- Keeps the powder in a feeder's hopper from pouring straight down the outlet; only what a rotor carries may fall.
- Datum: rotor axis and the top of the hopper's floor.
- Outlet: 35 bore, centred 92 in front of the axis.
- Rotor: flat pocketed star of radius 108, its top 4.5 above the floor, solid inside radius 74. Inside radius 60 its arm rises steeply. An agitator arm on the same hub, 40 wide, passes 35.5 above the floor and reaches beyond the star.
- The floor is flat to radius 141, then curves up.
- Fixing: two M5 clinch nuts in the steel deck under the floor, 132 in front of the axis and 14 to each side. Their screws also help to hold the hopper down.
- Powder column of 0.39 m at 0.6 kg/l; it slumps at about 40°.
- The rotor lifts out upwards for cleaning, so this part must come away first.
- Food contact, dry. 800 a year.

Powder creeps in under any roof at its own slope, so the roof has to overhang the hole. The tongue is 64 wide and ends 64 from the axis. Its underside is 9 above the floor, which leaves 4.5 over the star. It overhangs the bore by 14.5 at each side, where only powder flatter than 32° could run in. Towards the axis 10.5 is enough, because the star is solid there and the gap is 4.5.

It also stops just before the rotor's arm rises.

The powder above weighs about 2.3 kPa × 64 × 52 mm = 8 N, so 1.52 mm 304 is ample. The sheet is laser cut and joggled down to a foot beyond the star's tips. Two screws hold the foot, and with them out the tongue lifts away from over the rotor. The agitator arm must stand clear of the tongue for this, as it can cover both screws. The foot's outer corners are clipped where the floor starts to curve.

The part in build123d (millimetres):

```python
"""Dosing tongue."""

from build123d import *

PX, NX, PY, NY, PZ, NZ = (Vector(v) for v in ((1, 0, 0), (-1, 0, 0), (0, 1, 0), (0, -1, 0), (0, 0, 1), (0, 0, -1)))
CUT = Mode.SUBTRACT
SHEET = 1.52
BEND = 2
CLEAR = {3: 3.4, 4: 4.5, 5: 5.5, 6: 6.6, 8: 9, 10: 11}
DECK = 785
BOWL_WALL = 3.5
TONGUE_HALF, TONGUE_TIP, TONGUE_GAP = 32, -64, 9  # overhangs the outlet by more than the powder's slope
BOWL_BOLT_R = 132


def at(point, way=PZ, x=None):
    """The place whose z axis points along way."""
    return Location(Plane(origin=point, x_dir=x, z_dir=way))


def spots(way, *points):
    """Seats of fasteners: a point on the face under the head, and the way out of that face."""
    return [(Vector(p), way) for p in points]


TONGUE_SCREWS = spots(PZ, *((x, -BOWL_BOLT_R, DECK + BOWL_WALL + SHEET) for x in (-14, 14)))


def holes(seats, d, reach=10):
    with Locations(*(at(p, way) for p, way in seats)):
        Cylinder(d / 2, 2 * reach, mode=CUT)


def outline(points):
    """A polygon; a third number rounds that corner."""
    with BuildSketch() as sketch:
        Polygon(*(p[:2] for p in points), align=None)
        for p in points:
            if len(p) > 2 and p[2]:
                fillet(sketch.vertices().sort_by_distance((p[0], p[1], 0))[0], p[2])
    return sketch.sketch


def strip(points, t=SHEET, r=BEND):
    """The section of a bent sheet, which lies to the left of the points; a third number is that bend's inside radius."""
    line = [Vector(p[0], p[1]) for p in points]
    ways = [(b - a).normalized() for a, b in zip(line, line[1:])]
    near, far = [], []
    for p, given, a, b in zip(line, points, ways[:1] + ways, ways + ways[-1:]):
        turn, inside = a.cross(b).Z, given[2] if len(given) > 2 else r
        q = p + PZ.cross(a + b) * t / (1 + a.dot(b))
        radii = (0, 0) if abs(turn) < 1e-9 else (inside + t, inside) if turn > 0 else (inside, inside + t)
        near.append((p.X, p.Y, radii[0]))
        far.append((q.X, q.Y, radii[1]))
    return outline(near + far[::-1])


def along_x(section, x0, x1, mode=Mode.ADD):
    """Extrudes a section in y and z."""
    extrude(Plane.YZ.offset(x0) * section, x1 - x0, dir=PX, mode=mode)


def along_z(section, z0, z1, mode=Mode.ADD):
    extrude(Plane.XY.offset(z0) * section, z1 - z0, dir=PZ, mode=mode)


heel = -BOWL_BOLT_R - 8
with BuildPart() as tongue:
    along_x(strip([(heel, 0), (-122, 0), (-116, TONGUE_GAP), (TONGUE_TIP, TONGUE_GAP)]), -TONGUE_HALF, TONGUE_HALF)
    for side in (-1, 1):  # clears the bowl's corner
        along_z(outline([(side * 20, heel), (side * TONGUE_HALF, heel), (side * TONGUE_HALF, heel + 5)]), 0, SHEET, CUT)
    holes(spots(PZ, *((p.X, p.Y, 0) for p, _ in TONGUE_SCREWS)), CLEAR[5], 3)

result = tongue.part
```
